A drone's main board carries a radio for 2.4 and 5.8 GHz that must be screened from the processors beside it. The circuit fills 24 x 18 mm and stands up to 2 mm high; ground lands on the board follow a 26 x 20 mm outline round it. A flat heat sink lies 3.0 mm above the board and must not be touched. The screen sees only handling, reflow heat and flight vibration. 300,000 are needed a year.

The screen has to fit between 2 mm parts and a ceiling at 3.0 mm. I make it 2.6 mm high from 0.3 mm sheet: 2.3 mm clear inside, and 0.4 mm left under the heat sink.

Nickel silver takes solder without plating, so the walls can be soldered straight to the ground lands. At this volume it is blanked from strip and its four walls are folded in one multi-slide tool. The inside bend radius equals the sheet, 0.3 mm.

The walls stand on the 26 x 20 mm outline. Each stops 1 mm short of the corner at both ends, so that neighbouring folds don't collide and no corner has to be drawn. The slots left are about 1 mm wide and 2.6 mm high. At 5.8 GHz the wavelength is 52 mm, so they are about a twentieth of it and leak little.

The part in CadQuery (millimetres):

```python
"""Shield can. A lid with four folded walls, which stand on z = 0."""

import cadquery as cq

CAN_W = 26
CAN_L = 20
CAN_H = 2.6
CAN_T = 0.3

inner = CAN_T


def folded(width, length):
    """A strip along Y with both of its sides folded down."""
    outside = (
        cq.Workplane("XY")
        .box(width, length, CAN_H, centered=(True, True, False))
        .edges("|Y and >Z")
        .fillet(inner + CAN_T)
    )
    inside = (
        cq.Workplane("XY")
        .box(width - 2 * CAN_T, length, CAN_H - CAN_T, centered=(True, True, False))
        .edges("|Y and >Z")
        .fillet(inner)
    )
    return outside.cut(inside)


can = folded(CAN_W, CAN_L - 2).union(
    folded(CAN_L, CAN_W - 2).rotate((0, 0, 0), (0, 0, 1), 90)
)

result = can
```
